We need an arm that reaches sideways from a patrol robot's frame tube. It holds up the end of the battery tray, carries the side of the plastic skirt and backs the body side if something pushes it in. Two per robot, 200 a year.

Measure outward from the tube's outer face and upward from the inside of the skirt's floor, which is level with the tube's underside. The tube is 25 high. The steel tray's underside is at 78. On the side where the battery slides in, its tongue reaches 215.5 out; on the other side the tray ends 177.5 out. The skirt's floor is flat to 212 out, then curves up with a radius of 66.5 to a wall 278.5 out. One M6 screw comes up through the skirt 185.5 out and 22 along the tube from its middle. It needs a 9 mm hole for a rivet nut. The worst load is the 15 kg battery dropped on the tray's end as it slides in: say 450 N downward. Wheel spray reaches the arm.

The load is vertical at the end of a long lever, so I want height: an upright web that fills the 78 between skirt and tray. The skirt needs a level face for its screw. Both come from one angle, laser cut from 3 mm S235 with a single bend, and welded to tube and tray. Against the spray it is painted with the frame after welding, and the rivet nut is set after that.

The foot is 40 wide and lies on the skirt's floor. It stops 205.5 out, before the floor begins to curve. There the web steps up 11 and then slopes, which keeps it inside the skirt's bend. Its tip ends 277.5 out and 18 high, 1 mm behind the wall, so a push on the body side meets steel. The 9 mm hole for the rivet nut is 22 from the back of the web. A slot 180 x 36 lightens the web and leaves a strip 16 high under the tray and 26 above the skirt, the lower one stiffened by the foot.

The model, in FreeCAD:

```python
"""Outrigger. An angle from the sill, the frame tube, outward: its foot lies on the skirt's floor, its web under the battery tray.

Drawn where it stands in the robot: x = 0 is the robot's midline and z = 0 the ground. The tube's outer face lies at x = 82.5,
the inside of the skirt's floor at z = 96, and the back of the web at y = 0, the middle of the tube's length.
"""

import math

import FreeCAD as App
import Part
from FreeCAD import Vector

SKIN = 3.5
SKIRT_Z = 92.5
TUBE = 25
RIVET_HOLE = 9
SILL_X = 70
SILL_Z = SKIRT_Z + SKIN
OUTRIGGER_T, OUTRIGGER_FOOT, OUTRIGGER_TIP, OUTRIGGER_SCREW = 3, (288, 40), (360, 174), (268, 22)  # carries the skirt's side and the battery tray, and backs the shell


def profile(*corners):
    """A closed outline. A corner's fourth number is its radius."""
    points = [Vector(*c[:3]) for c in corners]
    starts, ends, arcs = [], [], []
    for i, corner in enumerate(corners):
        point = points[i]
        if len(corner) == 3:
            starts.append(point)
            ends.append(point)
            arcs.append(None)
            continue
        radius = corner[3]
        back = (points[i - 1] - point).normalize()
        ahead = (points[(i + 1) % len(points)] - point).normalize()
        half = back.getAngle(ahead) / 2
        start = point + back * (radius / math.tan(half))
        end = point + ahead * (radius / math.tan(half))
        middle = point + (back + ahead).normalize() * (radius / math.sin(half) - radius)
        starts.append(start)
        ends.append(end)
        arcs.append(Part.Arc(start, middle, end).toShape())
    edges = []
    for i, arc in enumerate(arcs):
        if arc:
            edges.append(arc)
        edges.append(Part.LineSegment(ends[i], starts[(i + 1) % len(starts)]).toShape())
    return Part.Face(Part.Wire(edges))


def slot(x, y, z, length, width):
    """A slot along x, upright in the plane at y, centred on x and z."""
    r = width / 2
    a, b = x - length / 2 + r, x + length / 2 - r
    return Part.Face(Part.Wire([
        Part.LineSegment(Vector(a, y, z - r), Vector(b, y, z - r)).toShape(),
        Part.Arc(Vector(b, y, z - r), Vector(b + r, y, z), Vector(b, y, z + r)).toShape(),
        Part.LineSegment(Vector(b, y, z + r), Vector(a, y, z + r)).toShape(),
        Part.Arc(Vector(a, y, z + r), Vector(a - r, y, z), Vector(a, y, z - r)).toShape(),
    ]))


SILL_OUT = SILL_X + TUBE / 2

(toe, foot), (tip, top) = OUTRIGGER_FOOT, OUTRIGGER_TIP

# The bent sheet, over its full length
arm = profile(
    (SILL_OUT, 0, top),
    (SILL_OUT, 0, SILL_Z, 3.5 + OUTRIGGER_T),
    (SILL_OUT, foot, SILL_Z),
    (SILL_OUT, foot, SILL_Z + OUTRIGGER_T),
    (SILL_OUT, OUTRIGGER_T, SILL_Z + OUTRIGGER_T, 3.5),
    (SILL_OUT, OUTRIGGER_T, top),
).extrude(Vector(tip - SILL_OUT, 0, 0))

# Its side view, 1 mm wider than the sheet at the back, front and bottom
side = profile(
    (SILL_OUT, -1, SILL_Z - 1),
    (toe, -1, SILL_Z - 1),
    (toe, -1, SILL_Z + 11, 2),
    (toe + 30, -1, SILL_Z + 11, 10),
    (tip, -1, top - 18, 10),
    (tip, -1, top, 2),
    (SILL_OUT, -1, top),
).extrude(Vector(0, foot + 2, 0))
arm = arm.common(side)

window = slot((SILL_OUT + toe) / 2 + 10, -1, top - 34, 180, 36).extrude(Vector(0, foot + 2, 0))
arm = arm.cut(window)

screw = Part.makeCylinder(RIVET_HOLE / 2, OUTRIGGER_T, Vector(*OUTRIGGER_SCREW, SILL_Z))
arm = arm.cut(screw)

result = arm.removeSplitter()
Part.show(result)
```
